This plate carries the circuit of a 175 A rectifier module and passes 490 W into a heat sink. Two M6 screws with 12 mm washers hold it down, on the long axis 40 mm either side of centre; the sink's hole spacing may run slightly long. Three ceramic circuits are soldered on top, each over 18 x 44 mm, at 20.5 mm pitch about the centre. That soldering will pull the plate hollow underneath by roughly 0.2 mm between the screws.

A plastic case sits on top, 72 mm long, with flanks 52 mm apart that reach 2.6 mm down past the long edges. Its four 2 mm pegs stand at (-34.6, 8), (34.6, 8), (34.6, -8) and (-34.6, -14) mm from centre, and their heads, formed from below, must stay clear of the sink. Stay within 105 mm length and 130 g. We need 50,000 a year.

Heat has to spread sideways from small chips, and the top must take solder, so I choose copper, nickel plated. At 3 mm thick the plate weighs about 116 g; 5 mm would break the mass limit.

The body is 51.6 mm wide, which leaves 0.2 mm to each flank of the case. Beyond the circuits it tapers to 18 mm ears, which saves weight where only a screw and washer sit. One ear has a 6.5 mm hole, the other a slot of the same width open to the end, so a long hole spacing still fits.

The peg holes are 2.4 mm, countersunk to 4.8 mm from below, which gives the formed heads room inside the cooling face. The odd peg position stops the plate going in upside down. That matters because it is coined convex to R 3200, 0.25 mm between the screws, to offset the pull of soldering. It is drawn flat, as it lies when screwed down. Piercing, blanking and coining suit the volume; the peg holes are drilled.

The part in FreeCAD (millimetres):

```python
"""Baseplate."""

import FreeCAD as App
import Part
from FreeCAD import Vector

base_l, base_w, base_t = 94, 51.6, 3  # drawn without its bow, as it lies when screwed to the heat sink
side_l, ear_w, base_r, slot_r = 71.5, 18, 1.5, 0.8
mount_pitch, mount_d = 80, 6.5  # clearance for two M6 screws into the heat sink
peg_hole_d, countersink_d = 2.4, 4.8
peg_x = 34.6
peg_y = 8
key_y = 14  # one peg is set apart, so that the bowed baseplate fits one way up only
mounts = [(-mount_pitch / 2, 0), (mount_pitch / 2, 0)]
pegs = [(-peg_x, peg_y), (peg_x, peg_y), (peg_x, -peg_y), (-peg_x, -key_y)]
base_half = [(base_l / 2, ear_w / 2), (side_l / 2, base_w / 2)]
base_back = base_half + [(-x, y) for x, y in reversed(base_half)]
base_outline = base_back + [(x, -y) for x, y in reversed(base_back)]


def upright_edges(shape):
    return [e for e in shape.Edges if e.BoundBox.ZLength > base_t / 2]


outline = Part.makePolygon([Vector(x, y, 0) for x, y in base_outline + base_outline[:1]])
plate = Part.Face(outline).extrude(Vector(0, 0, base_t))
plate = plate.makeFillet(base_r, upright_edges(plate))

# one round mounting hole and one slot, open at the end of the plate
hole, slot_end = [Part.makeCylinder(mount_d / 2, base_t, Vector(x, y, 0)) for x, y in mounts]
slot = slot_end.fuse(
    Part.makeBox(base_l - mount_pitch, mount_d, base_t, Vector(mount_pitch / 2, -mount_d / 2, 0))
)
plate = plate.cut(hole).cut(slot)
slot_mouth = App.BoundBox(
    base_l / 2 - 1, -mount_d / 2 - 1, 0, base_l / 2 + 1, mount_d / 2 + 1, base_t
)
plate = plate.makeFillet(
    slot_r, [e for e in upright_edges(plate) if slot_mouth.isInside(e.CenterOfMass)]
)

# peg holes, countersunk from below
for x, y in pegs:
    peg_hole = Part.makeCylinder(peg_hole_d / 2, base_t, Vector(x, y, 0))
    countersink = Part.makeCone(countersink_d / 2, 0, countersink_d / 2, Vector(x, y, 0))
    plate = plate.cut(peg_hole.fuse(countersink))

result = plate
Part.show(result)
```
